Design the main half of a small crawler's transfer gearbox. It holds a worm set and carries the gears and motor plate on its left.

Datum: the output axis (along x) below the worm; y left, z up.
- Worm axis along y at z 5.5. Its bearing, 2 × 5 × 2 mm, starts at y 3.3, and its journal leaves to the left.
- Output bearings, 3 × 6 × 2 mm, start at x ±2.25. A cover meets y = 0, with M1.4 screws and 1 mm pegs at (x, z) ±4.8, 5.5 and ±4.1, −4.95.
- The 16-tooth wheel is 7.8 mm across.
- Gear pin, 2 mm, at x 2.65, z 13.9, its inner end at y 1.5.
- The motor plate seats at y 5.5, with M1.4 screws at (x, z) 1.6, 19.8; −3.0, 11.8; 6.1, 9.0. It centres on the worm axis.
- Floor at z −6.6, with hollow dowels 3 mm across and 1 mm high at x ±3.8, y 6.1; M1.4 screws come up through them.
- Output torque 60 mN m at peak; greased, dusty.
- 20,000 a year.

At 60 mN m the wheel, of 3.5 mm pitch radius, pushes the worm along its axis with 60 / 3.5 = 17 N. The case must hold the bearings square under that, so it is moulded in stiff glass-filled nylon.

The joint face lies through the output axis. Half of each output bearing seat is then an open trough, and the whole worm set drops in from one side. Four 1.1 mm holes in that face take two screws and two pegs of the cover.

A 3 mm thick arm rises to the gear pin and the three plate screws. A boss behind it lets the pin sit 4 mm deep with 0.8 mm of floor. Round the worm's exit a 6.7 mm spigot, 0.6 mm high, centres the motor plate.

Two square feet stand on the dowels in recesses 3.05 mm wide. The dowels take the side loads and leave the screws only to clamp.

The model, in build123d:

```python
"""Gear case. The output axis lies at x 6.4, z 28.6, and y = 0 is the joint face."""

import math
from functools import cache
from build123d import *

SIDES = (-1, 1)  # both ways along the output axis
DRAFT = 1
SCREW_D = 1.4
PILOT = 1.1
ENGAGED = 2 * SCREW_D
SMALL_BEARING, LARGE_BEARING = (2, 5, 2), (3, 6, 2)  # bore, outside, width
BEARING_W = 2
SCREW_HOLE = ENGAGED + 0.5
MODULE = 0.4
WORM_RISE = 5.5
WORM_SEAT = 3.3
WORM_BOSS = 6.1
WHEEL_SEAT = 2.25
CASE_HALF = 5.1
JOURNAL_D = 2
MOULDED_BORE = JOURNAL_D + 0.05
CASE_MOUTH, WORM_MOUTH = 2.3, 2  # radii of the openings behind the bearings
BARREL_R = 3.9
BOSS_R = 3.45
CASE_SCREWS = [(4.8, WORM_RISE), (-4.1, -4.95)]  # the other diagonal has pegs
CASE_HOLES = [(s * y, z) for y, z in CASE_SCREWS for s in SIDES]
SKID_Z = 21
SKID_T = 1
STEP_TEETH = 18
TRANSFER_TEETH = 26
OUTPUT_AT = (6.4, 28.6)
SPUR_ANGLE = 72.5
PLATE_Y = 5.5
DOWEL_Y = 1.5
FOOT_SCREWS = [(OUTPUT_AT[0] + s * 3.8, 6.1) for s in SIDES]  # x, y
FOOT_R, FOOT_H, FOOT_DOWEL_D, FOOT_DOWEL_H = 2.3, 4.7, 3, 1  # the gear case's feet stand on two hollow dowels of the skid
FOOT_RECESS = (FOOT_DOWEL_D + 0.05, FOOT_DOWEL_H + 0.1)


def polar(radius, angle, centre=(0, 0)):
    return (centre[0] + radius * math.cos(math.radians(angle)), centre[1] + radius * math.sin(math.radians(angle)))


WORM_AT = (OUTPUT_AT[0], OUTPUT_AT[1] + WORM_RISE)
SPUR_AT = polar(MODULE * (STEP_TEETH + TRANSFER_TEETH) / 2, SPUR_ANGLE, WORM_AT)
PLATE_SCREWS = [polar(6, a, SPUR_AT) for a in (100, 200, 305)]
TRANSFER = Pos(OUTPUT_AT[0], 0, OUTPUT_AT[1]) * Rot(0, 0, 90)  # a worm case's axes in the chassis


def side(y):
    """A sketch plane at y with x and z as its axes; it extrudes toward -y."""
    return Plane.XZ.offset(-y)


def outline(*corners):
    """A polygon; a third number rounds its corner."""
    with BuildSketch() as sketch:
        Polygon(*[c[:2] for c in corners], align=None)
        for x, y, *radius in corners:
            if radius:
                fillet(sketch.vertices().sort_by_distance((x, y, 0))[0], radius[0])
    return sketch.sketch


def mirrored(*corners):
    """The corners of an outline that is symmetric about its first axis, from those of one half."""
    return [*corners, *[(x, -y, *r) for x, y, *r in reversed(corners) if y]]


def web_normals(circles):
    """The direction in which the band's straight run from each circle to the next one faces."""
    return [math.degrees(math.atan2(b[1] - a[1], b[0] - a[0]) - math.acos((a[2] - b[2]) / math.dist(a[:2], b[:2]))) for a, b in zip(circles, circles[1:] + circles[:1])]


def web(*circles):
    """The band round circles (x, y, radius), which are listed anticlockwise."""
    pairs, normals = list(zip(circles, circles[1:] + circles[:1])), web_normals(circles)
    with BuildSketch() as sketch:
        with BuildLine():
            for (a, b), angle, after in zip(pairs, normals, normals[1:] + normals[:1]):
                Line(polar(a[2], angle, a), polar(b[2], angle, b))
                CenterArc(b[:2], b[2], angle, (after - angle) % 360)
        make_face()
    return sketch.sketch


def circles(places, diameter):
    with BuildSketch() as sketch:
        with Locations(*places):
            Circle(diameter / 2)
    return sketch.sketch


def block(x0, x1, y0, y1, radius=0.4):
    return outline((x0, y0, radius), (x1, y0, radius), (x1, y1, radius), (x0, y1, radius))


def drafted(plane, sketch, amount, taper=DRAFT):
    """An extrusion that narrows away from its sketch plane."""
    with BuildPart() as body:
        extrude(sketch, amount=amount)
        draft([f for f in body.faces() if abs(f.normal_at().Z) < 0.5], Plane.XY, math.copysign(taper, amount))
    return plane * body.part


def across(sketch, half=30, mode=Mode.SUBTRACT):
    """Extrudes an (x, z) sketch to both sides of y = 0."""
    extrude(side(half) * sketch, amount=2 * half, mode=mode)


def case_outline():
    """The joint face of a worm case, as a (y, z) outline."""
    (uy, uz), (ly, lz) = [(abs(y), z) for y, z in CASE_SCREWS]
    with BuildSketch() as face:
        add(web((uy, uz, 1.65), (0, WORM_RISE, BOSS_R), (-uy, uz, 1.65), (-ly, lz, 1.65), (ly, lz, 1.65)))
        with Locations(*[(s * (CASE_HALF + 1), 0) for s in SIDES]):
            Rectangle(2, 2 * BARREL_R, mode=Mode.SUBTRACT)
    return face.sketch


def cut_case_room(through):
    """Chambers and bearing seats; the worm's journal passes through the housing's half only."""
    seat, floor = SMALL_BEARING[1] / 2, WORM_SEAT + BEARING_W
    depth = WORM_BOSS + 1 if through else floor + 0.15
    end = [(floor, WORM_MOUTH), (depth, WORM_MOUTH), (depth, 0)]
    revolve(Pos(0, 0, WORM_RISE) * outline((0, 0), (0, 2.68), (WORM_SEAT - 0.2, 2.62), (WORM_SEAT, seat), (floor, seat), *end), Axis((0, 0, WORM_RISE), (1, 0, 0)), mode=Mode.SUBTRACT)
    with BuildPart() as room:
        revolve(outline(*mirrored((0, CASE_HALF), (CASE_MOUTH, CASE_HALF), (CASE_MOUTH, WHEEL_SEAT + BEARING_W), (LARGE_BEARING[1] / 2, WHEEL_SEAT + BEARING_W), (LARGE_BEARING[1] / 2, WHEEL_SEAT - 0.05), (2.6, WHEEL_SEAT - 0.05),
                                  (2.6, 1.68), (4.25, 1.6), (4.25, 0))), Axis.Y)
    add(room.part, mode=Mode.SUBTRACT)


@cache
def make_gear_case():
    x, z = OUTPUT_AT
    with BuildPart() as half:
        add(drafted(Plane.YZ.offset(PLATE_Y), case_outline(), -PLATE_Y, 0.6))
        extrude(Plane.YZ.offset(PLATE_Y) * circles([(0, WORM_RISE)], 2 * BOSS_R - 0.2), amount=WORM_BOSS - PLATE_Y)  # pilot for the motor plate
        cut_case_room(True)
        extrude(Plane.YZ * circles(CASE_HOLES, PILOT), amount=SCREW_HOLE, mode=Mode.SUBTRACT)
    with BuildPart() as case:
        add(TRANSFER * half.part)
        with BuildSketch(side(PLATE_Y)):  # arm for the spur's pin and the motor plate
            add(web(*[(*p, 1.5) for p in PLATE_SCREWS]))
            add(outline(PLATE_SCREWS[1], (x - 4, WORM_AT[1]), (x + 4, WORM_AT[1]), PLATE_SCREWS[2]))
            with Locations(WORM_AT):
                Circle(BOSS_R - 0.4, mode=Mode.SUBTRACT)
        extrude(amount=3)
        extrude(side(PLATE_Y - 3) * circles([SPUR_AT], 4.4), amount=PLATE_Y - 3 - DOWEL_Y + 0.8)
        extrude(side(PLATE_Y) * circles([SPUR_AT], MOULDED_BORE), amount=PLATE_Y - DOWEL_Y, mode=Mode.SUBTRACT)
        across(circles(PLATE_SCREWS, PILOT))
        floor = SKID_Z + SKID_T
        for fx, fy in FOOT_SCREWS:
            extrude(side(fy + FOOT_R) * block(fx - FOOT_R, fx + FOOT_R, floor, floor + FOOT_H), amount=2 * FOOT_R)
        extrude(Plane.XY.offset(floor) * circles(FOOT_SCREWS, FOOT_RECESS[0]), amount=FOOT_RECESS[1], mode=Mode.SUBTRACT)
        extrude(Plane.XY.offset(floor) * circles(FOOT_SCREWS, PILOT), amount=FOOT_H, mode=Mode.SUBTRACT)
    return case.part


result = make_gear_case()
```
